One drive of a robot's wrist passes along the forearm's axis, with a second shaft turning inside it. Design the outer shaft. Datum: rear face of its driving wheel, z=0.

- Wheel: bore 30 mm, z=0 to 24, keyed.
- Ball bearings 30×47×9 at z=24 to 33 and 302 to 311.
- Between them it passes through a bore of 38 mm.
- Mitre gear: bore 30 mm, z=311 to 330.4, keyed. It is slid on inside a closed housing that no press can reach.
- The inner shaft is 19 mm thick as far as z=320. Its needle bearing, 21 mm outside, sits in this part from z=322 to 334, behind a 1.5 mm washer. The washer of its thrust bearing, 28 mm outside, lies against this part's front end at z=334.
- Torque: 66 N m when the brake holds. Speed: 2,300 rpm.
- It runs in oil. 3,000 are made a year.

The shaft has to fit between a 19 mm shaft and a 38 mm bore. I make it 35 mm outside and 20 mm inside, which leaves 1.5 mm outside and 0.5 mm inside. Turned from 42CrMo4 tube, it needs no deep drilling.

The 35 mm middle forms a shoulder for each bearing. The ends drop to 30 mm. Wheel and bearings sit on ground seats 0.012 mm over size. The front end is 0.04 mm under, so the mitre gear slides on by hand with retaining compound.

The front end is the weak place, because the needle bearing's seat lies under the mitre's key. So the keyseat is only 3 mm deep, for a flat key, and 1.5 mm of metal is left beneath it. Without the keyseat, 66 N m gives 16 MPa there, so the thin place can bear its notch.

Both keyseats run out at the shaft's ends. Circlip grooves hold wheel and gear.

The part in FreeCAD (millimetres):

```python
"""Hollow shaft. z=0 is where the mitre gear's axis meets its mate's; the wheel's rear face, the brief's datum, is at z=-367."""

import FreeCAD as App
import Part
from FreeCAD import Vector

LEAD_IN = 0.5
PRESS = 0.012
HOUSED = 0.02  # off a bore that grips a bearing's outer ring (N7)
PLAY = 0.04
KEY = {30: (8, 5, 3)}  # DIN 6885 by shaft: wide, high, sunk
CIRCLIP = {30: (1.5, 28.6, 3.5)}  # DIN 471: thick, groove, wide


def stepped(start, *steps, bore=False):
    """The outline of a shaft or bore from (diameter, end) steps, with a lead-in on every outer corner. A small step is all lead-in."""
    way, points = (-1 if bore else 1), []
    for k, (d, end) in enumerate(steps):
        rises = [way * (d - steps[n][0]) / 2 if 0 <= n < len(steps) else LEAD_IN for n in (k - 1, k + 1)]
        before, after = (LEAD_IN if rise > 2 * LEAD_IN else max(rise, 0) for rise in rises)
        points += [(d / 2 - way * before, start), (d / 2, start + before), (d / 2, end - after), (d / 2 - way * after, end)]
        start = end
    return list(dict.fromkeys((round(r, 3), round(z, 3)) for r, z in points))


HK1512_OUTSIDE = 21
A5_WHEEL_START = -367
LARGE_MITRE_END = 56
LARGE_MITRE_FACE = 36.6


def keyseat(shaft, start, end):
    """The round-ended pocket of a key on the +X side."""
    wide, _, sunk = KEY[shaft]
    mouth, floor, r = shaft / 2 + 1, shaft / 2 - sunk, wide / 2
    a, b = Vector(floor, r, start + r), Vector(floor, r, end - r)
    c, d = Vector(floor, -r, end - r), Vector(floor, -r, start + r)
    edges = [
        Part.LineSegment(a, b).toShape(),
        Part.Arc(b, Vector(floor, 0, end), c).toShape(),
        Part.LineSegment(c, d).toShape(),
        Part.Arc(d, Vector(floor, 0, start), a).toShape(),
    ]
    return Part.Face(Part.Wire(edges)).extrude(Vector(mouth - floor, 0, 0))


def clip_groove(size, face, way):
    """The groove of a circlip that bears on a face, on that side of it."""
    thick, root, _ = CIRCLIP[size]
    start, end = sorted((face, round(face + way * (thick + 0.1), 2)))
    base = Vector(0, 0, start)
    return Part.makeCylinder(root, end - start, base).cut(Part.makeCylinder(root / 2, end - start, base))


PLATE_FLOOR = -334
NECK_BEARING, HOLLOW_END, THRUST_WASHER = -65, -33, (-46.5, -45)
WHEEL_KEY = (-364, -346)
LARGE_KEY = (37.5, 55.5)
HOLLOW_CLIPS = [(30, A5_WHEEL_START, -1), (30, -LARGE_MITRE_FACE, 1)]

outside = stepped(A5_WHEEL_START - 4, (30 + PRESS, PLATE_FLOOR), (35, NECK_BEARING), (30 + PRESS, -LARGE_MITRE_END), (30 - PLAY, HOLLOW_END))
inside = stepped(A5_WHEEL_START - 4, (20, THRUST_WASHER[0]), (HK1512_OUTSIDE - HOUSED, HOLLOW_END), bore=True)

# A turned body with its grooves
corners = [Vector(r, 0, z) for r, z in outside + inside[::-1]]
half = Part.Face(Part.makePolygon(corners + corners[:1]))
piece = half.revolve(Vector(0, 0, 0), Vector(0, 0, 1), 360)
for clip in HOLLOW_CLIPS:
    piece = piece.cut(clip_groove(*clip))

wheel_keyseat = keyseat(30, WHEEL_KEY[0] - 12, WHEEL_KEY[1] + 4)
mitre_keyseat = keyseat(30, -LARGE_KEY[1] - 4, HOLLOW_END + 5)
piece = piece.cut(wheel_keyseat).cut(mitre_keyseat)

result = piece.removeSplitter()
Part.show(result)
```
